Our camera gimbal is heavy on one side of its roll axis, and the roll motor should not have to hold that up. We need a counterweight giving 265 g mm about the axis, with its centre 21.5 mm to the side and 4 mm above.

It sits on a flat face of the roll arm, which has a slot for an M3 screw, so that it can be moved 2 mm in or out to trim each camera. Beside it, on the roll axis, is a motor 23.5 mm in diameter that runs 15 mm back from the same face. Under it a stop peg, sintered in one piece with the arm, stands on that face too: 5 mm in diameter and 18 mm long, with its centre 16.5 mm to the weight's side of the roll axis and 4.1 mm below it. The weight must clear the motor at every setting and should be no longer than it. Outdoor use, 100 a year.

265 g mm at 21.5 mm calls for 12.3 g. The peg limits the diameter and the motor the length, so the material has to be dense: in aluminium a weight of this diameter would be 44 mm long. Brass fits, does not rust and turns quickly.

A plain cylinder of 12 mm diameter and 14 mm length, with a 3.4 mm hole through it, has about 1,450 mm³ and weighs 12.4 g. Moved fully inward, it still passes the motor with 2.2 mm to spare, and it ends 1 mm short of the motor's length. The peg is closer: 1 mm away in the middle setting, and only 0.1 mm with the weight fully inward. If a peg comes out 0.3 mm nearer, the weight meets it 0.5 mm before the slot's end, which costs 6 g mm of trim. The touch itself does no harm, as both are fixed to the same arm.

The hole lies on the axis, so the screw clamps the weight square to the arm and it makes no difference how the weight is turned. Sliding it 2 mm changes the balance by 25 g mm, enough to trim for small differences between cameras. The outer edges have 0.3 mm chamfers, those of the hole have none, and the piece is tumbled, with no coating.

The part in FreeCAD (millimetres):

```python
"""Roll weight. z = 0 lies on the roll arm's face, and z runs back from it along the weight's own axis."""

import FreeCAD as App
import Part
from FreeCAD import Vector

CLEAR = {2: 2.4, 2.5: 2.9, 3: 3.4}  # clearance holes, ISO 273 medium
LEAD_IN = 0.3
WEIGHT_D = 12
WEIGHT_L = 14
Z = Vector(0, 0, 1)

weight = Part.makeCylinder(WEIGHT_D / 2, WEIGHT_L, Vector(0, 0, 0), Z)
weight = weight.makeChamfer(LEAD_IN, [e for e in weight.Edges if isinstance(e.Curve, Part.Circle)])
weight = weight.cut(Part.makeCylinder(CLEAR[3] / 2, WEIGHT_L, Vector(0, 0, 0), Z))

result = weight
Part.show(result)
```
